Fitted to the lower end of an aquarium siphon's rigid tube, this tip has to let water and fine waste in while young fish and gravel of 2.5 mm or more stay out. From its open end the tube enters 20 mm; it is 13 mm outside and 11 mm inside, and the tip must stay on while it is pushed about in the gravel, yet pull off by hand so that another can take its place. The flow is 3 l/min or more, the openings together should be at least three times the tube's bore so that no fish is held against them, and 200,000 are made a year for fresh and salt water.

The tube's bore is 95 mm², so I need at least 285 mm² of openings, none of them near 2.5 mm wide. Ten rows of four slots do it. They are 1.8 mm wide at their roots and about 1.9 mm through the wall, and open over 400 mm² in all.

The body is a closed polypropylene thimble, 17 mm across and 64 mm long, with a rounded end. Spines 3 mm wide run along it between the slots and keep it stiff.

All slots face the two halves of the mould, so blades on those halves form them without slides, and one tapered core draws out through the socket.

The socket clears the tube by 0.15 mm a side at its bottom. Three ribs there bite 0.12 mm and flex the tube slightly. That holds by friction, and comes off with a pull. The tube stops on a shoulder of 12 mm bore.

CAD program (FreeCAD, mm):

```python
"""Strainer."""

import FreeCAD as App
import Part
from FreeCAD import Vector
from math import radians, tan

LONG_DRAFT = 0.6
LONG_TAPER = tan(radians(LONG_DRAFT))
WALL, EDGE_R = 2, 0.5
TUBE_D = 13
TIP_D = 17
SOCKET_L, SOCKET_PLAY, TIP_BORE = 20, 0.15, 12
GRIPS, GRIP_W, GRIP_L, GRIP_BITE = 3, 1.2, 16, 0.12  # ribs that hold a tip on the tube
STRAINER_L, STRAINER_END_R, STRAINER_CROWN = 64, 2.5, 0.4
SLOT_W, SLOT_PITCH, SLOT_ROWS, SLOT_START = 1.8, 3.8, 10, 25
SPINE_W, SLOT_R = 3, 0.6

ORIGIN, X_AXIS = Vector(0, 0, 0), Vector(1, 0, 0)


def outline(points, z=0):
    """A closed polygon at height z."""
    corners = [Vector(x, y, z) for x, y in points]
    return Part.makePolygon(corners + corners[:1])


def half_section(*corners):
    """The outline closed to the X axis and revolved."""
    points = [(corners[0][0], 0), *corners, (corners[-1][0], 0)]
    return Part.Face(outline(points)).revolve(ORIGIN, X_AXIS, 360)


def fillet_rim(shape, x, radius):
    """Rounds the circular edge at x."""
    rim = [e for e in shape.Edges if isinstance(e.Curve, Part.Circle) and abs(e.Curve.Center.x - x) < 1e-6]
    return shape.makeFillet(radius, rim)


def tip_socket():
    """The room for the 13 mm tube. Three ribs grip the tube and flex it, so a tip holds and still pulls off by hand."""
    r = TUBE_D / 2 + SOCKET_PLAY
    mouth = r + SOCKET_L * LONG_TAPER
    grip = TUBE_D / 2 - GRIP_BITE
    room = half_section((0, mouth), (SOCKET_L, r))
    profile = outline([
        (SOCKET_L - GRIP_L, mouth),
        (SOCKET_L - GRIP_L + WALL, grip + (GRIP_L - WALL) * LONG_TAPER),
        (SOCKET_L, grip),
        (SOCKET_L, mouth),
    ], -GRIP_W / 2)
    rib = Part.Face(profile).extrude(Vector(0, 0, GRIP_W))
    for k in range(GRIPS):
        room = room.cut(rib.rotated(ORIGIN, X_AXIS, 90 + k * 360 / GRIPS))
    return room


def strainer_room():
    deep = STRAINER_L - WALL
    bore = half_section((SOCKET_L, TIP_BORE / 2), (deep, TIP_BORE / 2 - (deep - SOCKET_L) * LONG_TAPER))
    return tip_socket().fuse(fillet_rim(bore, deep, 1))


def slot_pair():
    """Two round-ended slots, one on either side of a spine."""
    length = TIP_D / 2
    spread = 2 * length * LONG_TAPER
    middle = (SPINE_W + length) / 2
    sections = []
    for z, grow in ((SPINE_W / 2, 0), (SPINE_W / 2 + length, spread)):
        x, y = (SLOT_W + grow) / 2, (length + grow) / 2
        sections.append(outline([(-x, middle - y), (x, middle - y), (x, middle + y), (-x, middle + y)], z))
    slot = Part.makeLoft(sections, True, False)
    slot = slot.makeFillet(SLOT_R, slot.Edges)
    return Part.makeCompound([slot, slot.mirror(ORIGIN, Vector(0, 1, 0))])


room, slots = strainer_room(), slot_pair()
strainer = half_section((0, TIP_D / 2), (STRAINER_L - STRAINER_CROWN, TIP_D / 2), (STRAINER_L, 1))
strainer = fillet_rim(strainer, STRAINER_L - STRAINER_CROWN, STRAINER_END_R)
strainer = fillet_rim(strainer, 0, EDGE_R)
strainer = strainer.cut(room)
for turn in (0, 180):
    for k in range(SLOT_ROWS):
        strainer = strainer.cut(
            slots.rotated(ORIGIN, X_AXIS, turn).translated(Vector(SLOT_START + k * SLOT_PITCH, 0, 0))
        )

result = strainer
Part.show(result)
```
